This pinion carries a pressed-on brass wheel and drives the second wheel of a small servo train. It spins freely on a fixed pin at up to 6,600 rpm and passes 22 mN·m at stall. The servo's output turns 20 times slower than the second wheel.

Heights in mm along the pin, from the floor on which the pinion runs:
- Pin Ø1.2 h5, hardened
- Brass wheel from 0.13 to 0.58; its bore has the pinion's own tooth form, cut off at Ø2.50 ±0.004
- Second wheel: 26 teeth, module 0.3, 25°, shift −0.45, tip Ø8.1, axis 5.1 away, from 0.73 to 1.18
- Another gear on the same pin starts at 1.23
- Greased for life
- Yearly need: 5,000

Centres 5.1 apart at module 0.3 take 34 teeth, so the pinion has 8, shifted by +0.45 to suit the wheel and avoid undercut. The tip stops at Ø3.2, since at full height the teeth would run to a point.

One set of hobbed teeth does two jobs. Over the first 0.55 they are turned down to Ø2.51 and become keys for the brass wheel, which stops on the shoulder where the full teeth begin. The press is 0.01 nominal.

The bore is Ø1.23. Its 0.03 of play keeps a fast gear free, and the ratio of 20 after it makes that play negligible at the output. This leaves a rim of 0.35 under the teeth, thin enough to call for case-hardened 16MnCr5.

At 1.17 long it has 0.06 of end play. The lower end narrows to a small thrust face, Ø1.8, and a 0.1 chamfer helps it onto the pin.

The part in FreeCAD (millimetres):

```python
"""First pinion; z = 0 is its thrust face, 0.03 above the floor when the end play is shared equally."""

import FreeCAD as App
import Part
from FreeCAD import Vector
from math import acos, cos, pi, radians, sin, tan

WINDOW_TOP_Z = 30
PRESSURE_ANGLE, TOOTH_PLAY = 25, 0.006  # with the play on the pins, 1 degree of backlash at the output at most
FINE = 0.3
SHIFT = 0.45
PINION_A = (FINE, 8, SHIFT, 3.2, 2.5)  # module, teeth, shift, tip_d, stub_d
STUB_PRESS, STUB_NOSE, NOSE_LAND, NOSE_L = 0.01, 0.1, 0.3, 0.2  # the nose is a thrust face that keeps the brass wheel off the floor
THIN_WHEEL_W = 0.45
WHEEL_GAP = 0.15
END_PLAY = 0.03
PIN_1_D = 1.2
PIN_1_SEAT = 1.25
FAST_PLAY = 0.03
PIN_CHAMFER = 0.1
PIN_FLOOR_T = 0.3  # metal under the pin's foot; the floor on which the pinion runs is at DECK_Z
PIN_1_Z = WINDOW_TOP_Z + PIN_FLOOR_T
DECK_Z = PIN_1_Z + PIN_1_SEAT
A_Z = DECK_Z + END_PLAY + STUB_NOSE
B_Z = A_Z + THIN_WHEEL_W + WHEEL_GAP
C_Z = B_Z + THIN_WHEEL_W + WHEEL_GAP
FIRST_PINION_L = C_Z - A_Z - END_PLAY
Z_AXIS = Vector(0, 0, 1)


def polar(r, angle):
    return Vector(r * cos(angle), r * sin(angle), 0)


def gear_outline(module, teeth, shift, tip_d):
    """Involute teeth with rounded roots; the first tooth points along +x."""
    angle, pitch_r = radians(PRESSURE_ANGLE), module * teeth / 2
    base_r, root_r, tip_r = pitch_r * cos(angle), pitch_r - module * (1.25 - shift), tip_d / 2
    thickness = module * (pi / 2 + 2 * shift * tan(angle)) - TOOTH_PLAY

    def half(r):
        roll = acos(min(1, base_r / r))
        return thickness / (2 * pitch_r) + tan(angle) - angle - tan(roll) + roll

    foot_r, mid_r, step = root_r + module / 5, (base_r + tip_r) / 2, 2 * pi / teeth
    curves = []
    for centre in (k * step for k in range(teeth)):
        foot_1, base_1, mid_1, tip_1 = (polar(r, centre - half(r)) for r in (foot_r, base_r, mid_r, tip_r))
        foot_2, base_2, mid_2, tip_2 = (polar(r, centre + half(r)) for r in (foot_r, base_r, mid_r, tip_r))
        curves += [
            Part.LineSegment(foot_1, base_1),
            Part.Arc(base_1, mid_1, tip_1),
            Part.Arc(tip_1, polar(tip_r, centre), tip_2),
            Part.Arc(tip_2, mid_2, base_2),
            Part.LineSegment(base_2, foot_2),
            Part.Arc(foot_2, polar(root_r, centre + step / 2), polar(foot_r, centre + step - half(foot_r))),
        ]
    return Part.Face(Part.Wire([curve.toShape() for curve in curves]))


module, teeth, shift, tip_d, stub_d = PINION_A
length = FIRST_PINION_L
seat = THIN_WHEEL_W
pin_d = PIN_1_D
play = FAST_PLAY

stub_r, bore_r, shoulder = (stub_d + STUB_PRESS) / 2, (pin_d + play) / 2, STUB_NOSE + seat
part = gear_outline(module, teeth, shift, tip_d).extrude(Vector(0, 0, length))

profile = Part.Face(Part.makePolygon([
    Vector(pin_d / 2 + NOSE_LAND, 0, 0),
    Vector(tip_d, 0, 0),
    Vector(tip_d, 0, shoulder),
    Vector(stub_r, 0, shoulder),
    Vector(stub_r, 0, NOSE_L),
    Vector(pin_d / 2 + NOSE_LAND, 0, 0),
]))
turning = profile.revolve(Vector(0, 0, 0), Z_AXIS, 360)
turning = turning.rotated(Vector(0, 0, 0), Z_AXIS, 180 / teeth)  # the seam lies in a tooth gap
part = part.cut(turning)
part = part.cut(Part.makeCylinder(bore_r, length))
part = part.cut(Part.makeCone(bore_r + PIN_CHAMFER, bore_r, PIN_CHAMFER))

result = part
Part.show(result)
```
